Needed: 200 a year of a side cover that closes the wheel and electrics bay of a low carrier. Fitters remove it with the parts above still in place, and a hand charger plugs in through it.

Heights are from the floor plate's top; x from the middle; y outward from the neighbouring skins' outer faces.
- Skins: flat from x = ±260 to ±297, with M4 nuts at x = ±272, height 265. The panel lies on them.
- Floor plate: 8.5 holes at x = ±254, y = 1.
- A roof rim hangs over the panel, underside at 276, out to y = 7.
- Charging socket: 35 wide, 16 high, standing on the floor plate at x = 221, just behind the panel. Fingers need some room beside the plug.
- Also behind the panel: a drive wheel's tyre, centred on x = 0, its outer face at y = -11 and its top at height 165; and the isolator's rocker, 30 wide, at x = -178, y = -2, heights 15 to 31.
- It must withstand knocks from feet and trolleys.

The rim above rules out lifting the panel straight off, so it hooks in below and screws on above. Two tabs, 7 wide and 6 long, drop into the floor plate's holes. Two M4 screws hold the top. To remove it, a fitter tips it out by 6°, which swings the top out by about 29, and then lifts it.

It is 2 mm DC01, laser-cut, 574 x 273 with one bend. The long top edge would flutter, so it gets a lip 16 deep. When tipped, the lip's inner edge is about 8 outside the rim. The lip stops at x = ±254, clear of the skins, while the face runs on over them to ±287.

A notch of 52 x 16, open at the bottom, lets the plug in with 8.5 a side for fingers. The screw holes are 5.5, so the panel can be set level.

The sheet alone does not withstand knocks. Its bottom edge is free for 520 between the skins, and 100 N low in the middle bends it in by about 8, so about 145 N presses it onto the tyre; at the isolator, 100 N closes the 2 to the rocker. So a steel flat of 30 x 10, 574 long, is stitch-welded across the outer face at heights 21 to 51, before painting. It lies outside because the rocker leaves no room behind, passes 5 above the plug, and adds 1.4 kg. The flat alone holds a 500 N knock in the middle to 2.8 there and 1.5 at the rocker; the same knock at the rocker bends it in by about 1. That keeps the panel off the tyre, 11 behind it, and off the rocker, with 0.5 to spare.

CAD program (build123d, mm):

```python
"""Charge panel.

x is from the middle. y = 0 is the panel's outer face, and +y points inward. z = 0 is its bottom edge, 1 above the floor plate's top.
BASE_Z, WALL_TOP and the height in PANEL_SCREW are from the ground.
"""

from build123d import *

CLEAR = {3: 3.4, 4: 4.5, 5: 5.5, 6: 6.6, 8: 9}
SKIN = 2  # covers
BASE_Z, PLATE_T = 27, 8
BASE_TOP = BASE_Z + PLATE_T
WALL_TOP, WALL_GAP = 309, 1  # the panel comes out under the roof rim
LAP_X = 260
PANEL_X, PANEL_LIP = 287, 16
PANEL_SCREW = (272, 300)
PANEL_TAB_X = 254
PANEL_TAB = (7, 6)
CHARGE_X, CHARGE_SLOT = 221, (52, 16)  # way in for the hand charger's plug
KNOCK_FLAT, KNOCK_FLAT_Z = (30, 10), 20  # steel, high and thick, and its lower edge; stitch-welded on, it keeps knocks off tyre and isolator
Z = Vector(0, 0, 1)
CUT = Mode.SUBTRACT


def grid(dx, dy, at=(0, 0)):
    """The corners of a rectangle dx by dy, or a pair if one of them is 0."""
    return [(at[0] + x, at[1] + y) for x in sorted({-dx / 2, dx / 2}) for y in sorted({-dy / 2, dy / 2})]


def block(xs, ys, zs, mode=Mode.ADD, r=0):
    """A block between two values on each axis, with upright edges rounded by r."""
    (x0, x1), (y0, y1), (z0, z1) = (sorted(v) if isinstance(v, tuple) else (-v / 2, v / 2) for v in (xs, ys, zs))
    with BuildSketch(Plane.XY.offset(z0)) as outline:
        with Locations(((x0 + x1) / 2, (y0 + y1) / 2)):
            RectangleRounded(x1 - x0, y1 - y0, r) if r else Rectangle(x1 - x0, y1 - y0)
    extrude(outline.sketch, amount=z1 - z0, dir=Z, mode=mode)


def rounds(d, points, start, end, plane=Plane.XY, mode=Mode.ADD):
    """Round bosses at points of a plane, from start to end along its normal."""
    with BuildSketch(plane.offset(start)) as circles:
        with Locations(*points):
            Circle(d / 2)
    extrude(circles.sketch, amount=end - start, dir=plane.z_dir, mode=mode)


def bores(d, points, start, end, plane=Plane.XY):
    rounds(d, points, start, end, plane, CUT)


def folded(points, t, width, plane=Plane.XZ, r=None):
    """Sheet of thickness t, bent along a middle line with inside radius r."""
    with BuildSketch() as section:
        with BuildLine():
            FilletPolyline(*points, radius=(r or t) + t / 2)
        trace(line_width=t)
    extrude(plane * section.sketch, amount=width / 2, both=True)


slot_x = CHARGE_X
slot = CHARGE_SLOT

low = BASE_TOP + WALL_GAP
height = WALL_TOP - low
with BuildPart() as part:
    folded([(SKIN / 2, 0), (SKIN / 2, height - SKIN / 2), (PANEL_LIP, height - SKIN / 2)], SKIN, 2 * PANEL_X, Plane.YZ)
    for s in (-1, 1):
        block((s * (LAP_X - 6), s * PANEL_X), (0, PANEL_LIP), (height - 3 * SKIN, height), CUT)
        block((s * (LAP_X - 4), s * PANEL_X), (0, SKIN), (0, height))
        block((s * PANEL_TAB_X - PANEL_TAB[0] / 2, s * PANEL_TAB_X + PANEL_TAB[0] / 2), (0, SKIN), (-PANEL_TAB[1], 0))
    bores(CLEAR[5], grid(2 * PANEL_SCREW[0], 0, (0, PANEL_SCREW[1] - low)), -SKIN, 0, Plane.XZ)
    block((slot_x - slot[0] / 2, slot_x + slot[0] / 2), (0, SKIN), (0, slot[1]), CUT)
    block(2 * PANEL_X, (-KNOCK_FLAT[1], 0), (KNOCK_FLAT_Z, KNOCK_FLAT_Z + KNOCK_FLAT[0]))

result = part.part
```
